- Two of these carry a dredging head on the two ends of a tilt actuator; 60 a year.
- Datum: the tilt axis, on the actuator's end face.
- End face: 104 across, with a pilot 16 in diameter that stands out 8 mm, and six M10 threads on a 76 circle, the first at 30° from straight ahead.
- The end faces are 172 apart. The welded head comes on from the front as one piece, with both pilots already in place. Its cheeks are welded on a setting bar that holds them 172.2 apart, so that they pass over the end faces.
- Head: a 10 mm upright plate, 172 wide, centred 97 ahead of the axis. Its top is 46 above the axis, and it runs far below.
- Load on each side: 350 N m about the axis, and half of a 110 kg head, sludge included.
- Under water, in sludge.

A head that is already welded can't spread over pilots on both sides, so a round pilot hole won't do. I cut a slot 16.3 wide from the rear edge to the axis, with a flared mouth. The head hooks onto the pilots, which set its height but can't hold it: its weight lies ahead of the axis, so it would tip nose down and slide off through the open slots. Keep it on a hoist or a stand until the screws on both sides are tight.

Six 11 mm holes take M10 screws. Friction carries the torque: 350 / (6 × 0.038) = 1.5 kN at each screw, where 20 kN of preload holds 3 kN.

The plate is 8 mm S355, as thick as the pilot is long. It is rounded at 58 mm about the axis and grows to 128 deep at the front, for a long weld to the upright plate. There 350 N m gives only 16 MPa, which leaves room for side loads. It is a flat laser blank, and the same piece serves both sides.

The model, in build123d:

```python
"""Head cheek."""

import math
from build123d import *

CLEAR = {3: 3.4, 4: 4.5, 5: 5.5, 6: 6.6, 8: 9, 10: 11, 12: 13}
LIFT_X = 1220
LIFT_Z = 512
LINK_L = 205
LINK_ANGLE = -35
TILT_PCD = 76
TILT_PILOT = 16
TILT_X, TILT_Z = LIFT_X + LINK_L * math.cos(math.radians(LINK_ANGLE)), LIFT_Z + LINK_L * math.sin(math.radians(LINK_ANGLE))
HEAD_CHEEK_T = 8
HEAD_CHEEK_R = 58
HEAD_CHEEK_Z0 = 312
HEAD_BACK_T = 10
HEAD_BACK_Z1 = 440
HOOD_X0 = 1490
CUT = Mode.SUBTRACT


def polar(r, angle):
    return r * math.cos(math.radians(angle)), r * math.sin(math.radians(angle))


def circle_of(pcd, count, start=0):
    return [polar(pcd / 2, start + 360 * k / count) for k in range(count)]


def wrapped(*rounds):
    """An outline drawn tight round circles (x, y, radius), anticlockwise; (x, y) is a corner."""
    rounds = [(*r, 0)[:3] for r in rounds]
    pairs = list(zip(rounds, rounds[1:] + rounds[:1]))
    ways = [math.degrees(math.atan2(b[1] - a[1], b[0] - a[0]) - math.acos((a[2] - b[2]) / math.dist(a[:2], b[:2]))) for a, b in pairs]
    rim = lambda c, way: Vector(c[:2]) + Vector(polar(c[2], way))
    with BuildSketch() as outline:
        with BuildLine():
            for (a, b), before, way in zip(pairs, ways[-1:] + ways, ways):
                if a[2]:
                    ThreePointArc(rim(a, before), rim(a, before + (way - before) % 360 / 2), rim(a, way))
                Line(rim(a, way), rim(b, way))
        make_face()
    return outline.sketch


TILT_SCREWS = circle_of(TILT_PCD, 6, 30)

front, slot = HOOD_X0 - HEAD_BACK_T / 2 - TILT_X, TILT_PILOT / 2 + 0.15
with BuildPart() as cheek:
    with BuildSketch():
        add(wrapped((0, 0, HEAD_CHEEK_R), (front, HEAD_CHEEK_Z0 - TILT_Z), (front, HEAD_BACK_Z1 - TILT_Z)))
        SlotCenterPoint((-HEAD_CHEEK_R, 0), (0, 0), 2 * slot, mode=CUT)  # it hooks on the tilt shaft's pilot
        add(wrapped((-HEAD_CHEEK_R, -slot - 6), (14 - HEAD_CHEEK_R, -slot), (14 - HEAD_CHEEK_R, slot), (-HEAD_CHEEK_R, slot + 6)), mode=CUT)
        with Locations(TILT_SCREWS):
            Circle(CLEAR[10] / 2, mode=CUT)
    extrude(amount=HEAD_CHEEK_T)

result = cheek.part
```
